Four motor cables, of 10, 8, 6 and 6 mm, leave a robot's cast aluminium elbow through a round port. This part finishes the port, so that the cables don't rub on the casting.

Measured from the port's axis:
- The casting has a flat, machined face 67 mm across with a 40 mm bore, and four M4 threads, 8 deep, on a 52 mm circle.
- The cables run in a slit rubber grommet, made for a 36 mm hole in a sheet 3 mm thick.
- The part must not stand out past the machined face.
- It is taken off whenever a cable is changed.
- Dust and weld spatter; no load but the tug of the cables.
- 200 a year.

The grommet wants a thin edge, which the thick casting can't offer, so a separate sheet carries it. That sets the thickness at 3 mm and the hole at 36.

The outside is 63 mm. This leaves 3.2 mm of metal beyond the four 4.5 mm screw holes, and keeps the edge about 2 mm inside the machined face.

A flat ring with five holes is a plain laser job and needs no tool. S235 is cheap, stands spatter, and is painted against rust. Nothing is bent or threaded: the threads are in the casting, and M4 × 10 screws reach 7 mm into them.

The model, in CadQuery:

```python
"""Port plate."""

import cadquery as cq

CLEAR = {3: 3.4, 4: 4.5, 5: 5.5, 6: 6.6, 8: 9, 10: 11, 12: 13.5, 16: 18}

PORT_HOLE = 36

plate = (
    cq.Workplane("XY")
    .circle(63 / 2)
    .circle(PORT_HOLE / 2)
    .extrude(3)
    .cut(
        cq.Workplane("XY")
        .polarArray(52 / 2, 45, 360, 4)
        .circle(CLEAR[4] / 2)
        .extrude(3)
    )
)

result = plate
```
